We need a round ear for each side of a toy robot's helmet, 200,000 a year. It is only decoration, but children will pull at it, and it mustn't come off.

Take as datum the flat seat on the helmet's side. The wall behind it is 1.8 mm thick and has an 11.2 mm round hole. The helmet's front and back halves meet on the hole's centre line, so each half holds half of the hole, and the ear can be laid in before they close. Inside, the edge of a circuit board lies 8.5 mm behind the seat; stay clear of it. One side core in the mould is acceptable for this piece.

Since the hole opens in two halves, the ear can be trapped by its own shape. An 11 mm neck lies in the hole, between the 17.5 mm cap outside and a 14 mm flange inside. The flange reaches 3.4 mm behind the seat, well clear of the board. Pulling then loads the flange against the wall, and no glue or screw is needed.

That groove rules out a mould that opens along the ear's axis, so it parts along the axis instead. A solid neck 11 mm thick would sink as it cools. A slide therefore cores it from the inner end, with a bore about 8 mm wide that stops 1.6 mm below the outer face. This leaves about 1.5 mm round the neck.

The cap stands 7.7 mm out, in two steps. It is injection moulded in grey ABS.

The part in build123d (millimetres):

```python
"""Ear pod."""

import cmath
import math
from build123d import *

WALL = 1.8
THIN = 1.6  # left between the bore's end and the outer face
FAR = 45
EAR_D = 17.5
EAR_CAP = 13
EAR_OUT = 7.7
EAR_NECK = 11


def polar(radius, degrees, about=(0, 0)):
    return about[0] + radius * math.cos(math.radians(degrees)), about[1] + radius * math.sin(math.radians(degrees))


def outline_edges(points, z=0, inset=0):
    """Lines and arcs round (x, y) or (x, y, corner radius), set in by inset."""
    spots = [complex(*p[:2]) for p in points]
    hand = math.copysign(1, sum((a.conjugate() * b).imag for a, b in zip(spots, spots[1:] + spots[:1])))
    at, corners = lambda p: Vector(p.real, p.imag, z), []
    for k, p in enumerate(spots):
        come, go = ((b - a) / abs(b - a) for a, b in ((spots[k - 1], p), (p, spots[(k + 1) % len(spots)])))
        turn = cmath.phase(go / come)
        left = 1j * (come + go) / abs(come + go)
        p += hand * inset * left / math.cos(turn / 2)
        if len(points[k]) < 3 or not points[k][2]:
            corners.append([p])
            continue
        radius = max(points[k][2] - inset * hand * math.copysign(1, turn), 0.3)
        reach = radius * math.tan(abs(turn) / 2)
        corners.append([p - come * reach, p + left * math.copysign(radius / math.cos(turn / 2) - radius, turn), p + go * reach])
    edges = []
    for here, there in zip(corners, corners[1:] + corners[:1]):
        if len(here) == 3:
            edges.append(Edge.make_three_point_arc(*map(at, here)))
        edges.append(Edge.make_line(at(here[-1]), at(there[0])))
    return edges


def outline(points, z=0, inset=0):
    return Wire(outline_edges(points, z, inset))


def turned(profile, at=Location()):
    """The profile (radius, z[, corner radius]) revolved about Z."""
    return Solid.revolve(Face(outline(profile)).moved(Rot(90, 0, 0)), 360, Axis.Z).moved(at)


def lying(profile, at, degrees):
    """The same, lying in the parting from at toward degrees, with its seam underneath."""
    return turned(profile, Plane((*at, 0), x_dir=(0, 0, -1), z_dir=(*polar(1, degrees), 0)).location)


def ear_core():
    return lying([(0, -FAR / 4), (EAR_NECK / 2 - 1.3, -FAR / 4), (EAR_NECK / 2 - 1.6, EAR_OUT - THIN), (0, EAR_OUT - THIN)], (0, 0), 0)


neck, flange, inside = EAR_NECK / 2, EAR_NECK / 2 + 1.5, -WALL - 0.2
with BuildPart() as pod:
    add(lying([(0, inside - 1.4), (flange, inside - 1.3), (flange, inside - 0.05), (neck, inside), (neck, 0.05), (EAR_D / 2, 0.12), (EAR_D / 2 - 0.2, 2.8, 1),
               (EAR_CAP / 2 + 0.9, 3), (EAR_CAP / 2 + 0.8, 4.2, 0.4), (EAR_CAP / 2 + 0.1, 4.3), (EAR_CAP / 2 - 0.3, EAR_OUT - 0.4, 2.2), (0, EAR_OUT)], (0, 0), 0))
    add(ear_core(), mode=Mode.SUBTRACT)

result = pod.part
```
